A wafer chuck has to turn by hand on a fixed post, and be locked. You design the rotating hub between them. Heights are from the post's flange, on which the hub rests.

The post is turned stainless steel, 29.96 mm in diameter and 36 mm tall, with a groove 6.4 mm wide centred at 14 mm. An M6 thumbscrew, radial, runs in that groove, locks the hub and keeps it on. A 4 mm stop pin stands on the flange at 31 mm radius, 18 mm tall, and only the thumbscrew may hit it.

The chuck's insulating disc lies at 42 mm. It stands on three hollow M8 x 0.5 levelling screws on a 66 mm circle, with M4 clamp screws through them from below. One of them lies opposite the thumbscrew. The load is 2 kg, centred. Clean, dry lab; no oil near wafers. 40 a year.

The hub must run dry on stainless steel without galling, so it is free-cutting brass C360, turned and bored in one setting and then drilled and tapped.

The 30 mm bore leaves 0.04 mm on the post. Over 35 mm that alone would let a 100 mm radius rock by 0.11 mm, so the flat lower face, resting on the flange, keeps it upright. The bore's mouth has a 1 mm chamfer.

The neck is 50 mm in diameter and passes the stop pin with 4 mm to spare. At the top it widens to a rim 80 mm across and 12 mm thick, ending at 38 mm. That leaves a 4 mm gap in which the levelling screws can be turned. The rim has three fine threads 8 mm deep, with 4.5 mm holes on through it for the clamp screws. Their heads sit under the rim, beside the neck and above the pin.

One M6 thread at 14 mm takes the thumbscrew.

The model, in FreeCAD:

```python
"""Theta hub."""

import math
import FreeCAD as App
import Part
from FreeCAD import Vector

UP = Vector(0, 0, 1)
FRONT = Vector(-1, 0, 0)
CLEAR = {2.5: 2.9, 3: 3.4, 4: 4.5, 5: 5.5, 6: 6.6, 8: 9, 10: 11}  # clearance holes
LEAD_IN = 0.5
POST_D = 30
LOCK_Z = 14
LEVEL_THREAD = (8, 0.5)
LEVEL_DEPTH = 8
THETA_HUB_D, THETA_HUB_L, THETA_RIM_D, THETA_RIM_T, THETA_PCD = 50, 38, 80, 12, 66


def on_top(spots, z):
    return [Vector(x, y, z) for x, y in spots]


def circle_of(diameter, count, start=0):
    turns = [math.radians(start + 360 * k / count) for k in range(count)]
    return [(diameter / 2 * math.cos(t), diameter / 2 * math.sin(t)) for t in turns]


def drill(shape, points, normal, diameter, depth):
    return shape.cut([Part.makeCylinder(diameter / 2, depth, p, normal * -1) for p in points])


def turned(profile):
    """Revolves (radius, z) points about z."""
    points = [Vector(x, 0, z) for x, z in profile]
    outline = Part.makePolygon(points + points[:1])
    return Part.Face(outline).revolve(Vector(0, 0, 0), Vector(0, 0, 1), 360)


HUB_FEET = circle_of(THETA_PCD, 3)


def levelling_seats(shape, points, normal, thickness):
    """A fine thread for each hollow levelling screw, and a way for the clamp screw through it."""
    shape = drill(shape, points, normal, LEVEL_THREAD[0], LEVEL_DEPTH)
    return drill(shape, points, normal, CLEAR[4], thickness)


r, bore, neck = THETA_HUB_D / 2, POST_D / 2, THETA_HUB_L - THETA_RIM_T
hub = turned([(bore + 1, 0), (r - LEAD_IN, 0), (r, LEAD_IN), (r, neck), (THETA_RIM_D / 2, neck), (THETA_RIM_D / 2, THETA_HUB_L), (bore, THETA_HUB_L), (bore, 1)])
hub = levelling_seats(hub, on_top(HUB_FEET, THETA_HUB_L), UP, THETA_RIM_T)
hub = drill(hub, [Vector(-r, 0, LOCK_Z)], FRONT, 6, r)

result = hub
Part.show(result)
```
